Job: the common earth point of a 1250 A switch panel, just inside its door.

It sits on two steel bosses, 25 mm across and 35 mm high, that stand on the floor sheet 460 mm apart. Each has an M8 thread. Taking the midpoint between them as datum, the installer brings six protective conductors up from behind, spread evenly over about 140 mm to each side. They end in M10 lugs with palms up to 38 mm wide. Three bonding leads with M6 ring lugs also land here: seen from the back of the panel, two come from the left, one from the right.

An earth fault can reach 21 kA for 1 s, which is 60% of the panel's 35 kA. All joints must be reached with ordinary spanners from the door. Dry air, up to 55 °C. 200 a year.

Copper is the obvious choice for 21 kA, and flat bar needs only sawing and drilling. I take 40 × 5 mm, 500 mm long. In a fault it carries 21 000/200 = 105 A/mm² for 1 s, which warms bare copper by about 70 K. Beside an 11 mm hole the section falls to 145 mm², and 145 A/mm² is still bearable over so short a length.

The six 11 mm holes for M10 bolts stand 40 mm apart, so 38 mm palms lie side by side without touching. They sit in the middle, where the conductors arrive.

The bonding leads get 6.6 mm holes outside that row: two at the left, 25 mm apart, and one at the right. Each lead lands at the end it comes from.

The 9 mm holes at the ends, 460 mm apart, take the M8 bolts. The 35 mm under the bar leaves room for nuts and a spanner.

The part in OpenSCAD (millimetres):

```openscad
// Earth bar.

$fn = 96;

earth_bar = [500, 40, 5];
earth_boss_x = 230;
bond_xs = [-190, -165, 190];  // M6 bolts for the bonding leads
earth_lug_xs = [for (k = [-3:2]) 40 * k + 20];  // for the installer's M10 lugs
clear_m6 = 6.6;
clear_m8 = 9;
clear_m10 = 11;
eps = 0.1;

module discs(xs, d) {
    for (x = xs)
        translate([x, 0])
            circle(d = d);
}

// Cuts the 2D children right through the bar.
module pierce() {
    difference() {
        translate([-earth_bar[0] / 2, -earth_bar[1] / 2, 0])
            cube(earth_bar);
        translate([0, 0, -eps])
            linear_extrude(earth_bar[2] + 2 * eps)
                children();
    }
}

pierce() {
    discs([-earth_boss_x, earth_boss_x], clear_m8);
    discs(earth_lug_xs, clear_m10);
    discs(bond_xs, clear_m6);
}
```
